The lower end of a car damper needs a fitting that joins its shaft to the suspension and lets a mechanic reach the rebound adjuster. From the centre of the eye, the shaft's foot is at 27.9 mm, with a 9/16-18 thread, and a 22.2 mm jam nut bears on the fitting at 42.4 mm. The bearing is 25.4 mm across and 9.9 mm wide, held by spiral rings 1.07 mm thick in 27.1 mm grooves. Between eye and shaft turns a hexagonal drum, 9.5 mm across flats and 4.2 mm high, with six radial 1.8 mm pin holes at mid-height. Its lower face moves between 19.5 and 21.75 mm, and the fitting must stop it at 19.5 mm. The load is 4 kN in push and pull, in salt spray, and the car's mass budget is tight. We make 1,200 a year and have no forging dies.

Light and strong without a forging means 7075 bar, turned, milled and anodised gold. The eye is 35.6 mm across with two flats 15.9 mm apart, and 3 mm fillets where the flats end.

A 12.9 mm bore runs down from the top and ends at 19.5 mm, so its floor is the drum's stop. A window 16.5 by 8.4 mm opens the 26 mm neck to 3 mm past the axis. In it a pin can swing just over 60°, from one hole to the next.

The window leaves 254 mm² of neck. There 4 kN gives 16 MPa, and because the metal lies 4 mm off the axis, bending adds about 28 MPa. That is far below the alloy's yield of about 500 MPa. The window's outer rim is chamfered 0.5 mm.

The part in CadQuery (millimetres):

```python
"""Eyelet."""

from math import sqrt
import cadquery as cq

EYE_D = 35.6
EYE_T = 15.9
EYE_END = 17.2
RACE_D = 25.4
RACE_W = 9.9
EYE_BORE, EYE_CHAMFER = RACE_D - 0.03, 0.4
SPIRAL_D = 27.1
SPIRAL_GROOVE = 1.2
EYELET_FILLET = 3
EYELET_FLAT = 17.8
EYELET_NECK, EYELET_H = 26, 42.4
WINDOW_W, WINDOW_H, WINDOW_Z, WINDOW_CHAMFER = 16.5, 8.4, 23.7, 0.5
WINDOW_BACK, WINDOW_FLOOR = 3, WINDOW_Z - WINDOW_H / 2
SHAFT_IN_EYELET = 14.5
FOOT_THREAD = 14.29
FOOT_CORE = 12.9
EYE_TIP = sqrt(EYE_D**2 - 4 * EYE_END**2)

body = (
    cq.Workplane("XZ")
    .moveTo(0, -EYE_END)
    .lineTo(EYE_TIP / 2, -EYE_END)
    .radiusArc((EYELET_NECK / 2, sqrt(EYE_D**2 - EYELET_NECK**2) / 2), -EYE_D / 2)
    .lineTo(EYELET_NECK / 2, 30)
    .radiusArc((EYE_D / 2 - 0.8, 39), 12.5)
    .lineTo(EYE_D / 2, 39)
    .lineTo(EYE_D / 2, EYELET_H - 0.3)
    .lineTo(EYE_D / 2 - 0.3, EYELET_H)
    .lineTo(0, EYELET_H)
    .close()
    .revolve(360, (0, 0, 0), (0, 1, 0))
)

# The eye's two flats, which end in a filleted step
flat = cq.Workplane("XY").box(2 * EYE_D, EYE_D, 2 * EYE_D).edges("|X").fillet(EYELET_FILLET)
for side in (-1, 1):
    body = body.cut(flat.translate((0, side * (EYE_T + EYE_D) / 2, EYELET_FLAT - EYE_D)))

# The bearing seat
seat, face, ring = EYE_BORE / 2, EYE_T / 2, RACE_W / 2
half = [
    (seat, ring),
    (SPIRAL_D / 2, ring),
    (SPIRAL_D / 2, ring + SPIRAL_GROOVE),
    (seat, ring + SPIRAL_GROOVE),
    (seat, face - EYE_CHAMFER),
    (seat + EYE_CHAMFER, face),
    (0, face),
]
body = body.cut(
    cq.Workplane("XY")
    .polyline(half + [(x, -y) for x, y in reversed(half)])
    .close()
    .revolve(360, (0, 0, 0), (0, 1, 0))
)

body = (
    body.faces(">Z")
    .workplane()
    .cboreHole(FOOT_CORE, FOOT_THREAD, SHAFT_IN_EYELET + 2.5, EYELET_H - WINDOW_FLOOR)
)

window = (
    cq.Workplane("XZ", origin=(0, WINDOW_BACK, WINDOW_Z))
    .slot2D(WINDOW_W, WINDOW_H)
    .extrude(EYE_D)
)
rim = cq.selectors.BoxSelector(
    (-EYE_D / 2, -EYE_D / 2, WINDOW_FLOOR - 1),
    (EYE_D / 2, -FOOT_THREAD / 2, WINDOW_FLOOR + WINDOW_H + 1),
    boundingbox=True,
)
result = body.cut(window).edges(rim).chamfer(WINDOW_CHAMFER)
```
